An electronics rack in an underwater hull is screwed up at one end only. This piece carries the free end inside a tube of 184 mm bore, which slides on over it afterwards. Twenty a year.

From the tube's axis, y to port and z up:

- Two square rails, 10 x 10 mm, end on the piece at y ±66, z -28, with M4 threads in their ends. The tray on them has its top at z -20; cables pass above it.
- A leak sensor, on two M3 screws 22 mm apart, sits 80 mm from the axis, 15 degrees to port of straight down.
- A circuit board stands on M3 standoffs at (±33, -33.5) and (0, -49).
- The sensor's lead passes through the piece at (24, -46), and in half of the racks a battery's lead does so at (38, -50).

Leads up to 3 mm thick are taped to the tube's wall at both sides, level with the axis, and from straight down to 13 degrees starboard. Those at the sides come out of the wall at (±86, -33). All must pass as the tube slides. The load is about 10 N. It is dry inside.

The load is slight, so the shape follows what has to get past. A full disc would foul the taped leads. I keep only the part between z -20 and -76, 144 mm wide, and let it touch the tube on two toes at its lower corners.

The toes follow a radius of 91.5 mm, half a millimetre inside the bore, so the tube slides on and the rack can't sag further. At the bottom the edge stays 16 mm off the wall, which clears the leads there, and the sides end well below the leads at axis height. Where those come out of the wall, lower down, the sides leave them 14 mm.

A lug, 30 x 14 mm and turned 15 degrees to port, reaches down for the leak sensor and keeps off the leads to starboard. Two windows save weight, and the one to port lets the leads of sensor and battery through.

It is laser-cut from 3 mm 5052 sheet, then drilled and tapped in a jig. Five M3 threads take sensor and standoffs directly, and two 4.5 mm holes pass the rails' screws. Tumbling breaks the edges.

The part in CadQuery (millimetres):

```python
"""Rack foot. Carries a rack's free end on two toes; the leads along the tube's bilge and flanks pass it as the tube slides on.

The origin lies on the tube's axis, in the face that meets the rails. Here x points to port and y up, the brief's y and z;
z points along the tube, away from the rails.
"""

import cadquery as cq

DISC = 3
DISC_R = 91.5
RAIL = 10
RAIL_Y = 66
TRAY = 3
TRAY_TOP = -20
RAIL_Z = TRAY_TOP - TRAY - RAIL / 2
FOOT_TOP = -20
FOOT_BOTTOM = -76
LEAK_SIZE, LEAK_PITCH, LEAK_HEIGHTS = (30, 20), 22, (-80, -66)  # the sensor's board, its screws' pitch, and its height, of which this piece uses the first
LEAK_TURN, LEAK_LUG = 15, 14  # to port of straight down, clear of the leads there; 0.12 litre in the longer of the two tubes with such a rack, or 0.07 in the shorter, wets the sensor
RESCUE_Z = -32
RESCUE_HOLES = ((-33, -1.5), (33, -1.5), (0, -17))
THREAD = 3


def probe_lug(turn):
    return (
        cq.Workplane("XY")
        .rect(LEAK_SIZE[0], LEAK_LUG)
        .extrude(DISC)
        .edges("|Z")
        .fillet(2)
        .translate((0, LEAK_HEIGHTS[0], 0))
        .rotate((0, 0, 0), (0, 0, 1), turn)
    )


def disc_plan():
    windows = (
        cq.Workplane("XY")
        .pushPoints([(-31, -51), (31, -51)])
        .rect(28, 22)
        .extrude(DISC)
        .edges("|Z")
        .fillet(5)
    )
    middle = cq.Workplane("XY").rect(86, 54).extrude(DISC).edges("|Z").fillet(5)
    return (
        cq.Workplane("XY")
        .circle(DISC_R)
        .extrude(DISC)
        .cut(windows)
        .cut(middle)
        .pushPoints([(-RAIL_Y, RAIL_Z), (RAIL_Y, RAIL_Z)])
        .circle(2.25)
        .cutThruAll()
    )


outline = (
    cq.Workplane("XY")
    .center(0, (FOOT_TOP + FOOT_BOTTOM) / 2)
    .rect(2 * RAIL_Y + RAIL + 2, FOOT_TOP - FOOT_BOTTOM)
    .extrude(DISC)
)

foot = (
    disc_plan()
    .intersect(outline)
    .union(probe_lug(LEAK_TURN))
    .pushPoints([(y, z + RESCUE_Z) for y, z in RESCUE_HOLES])
    .circle(THREAD / 2)
    .cutThruAll()
    .transformed(rotate=(0, 0, LEAK_TURN))
    .pushPoints([(side * LEAK_PITCH / 2, LEAK_HEIGHTS[0]) for side in (-1, 1)])
    .circle(THREAD / 2)
    .cutThruAll()
)

result = foot
```
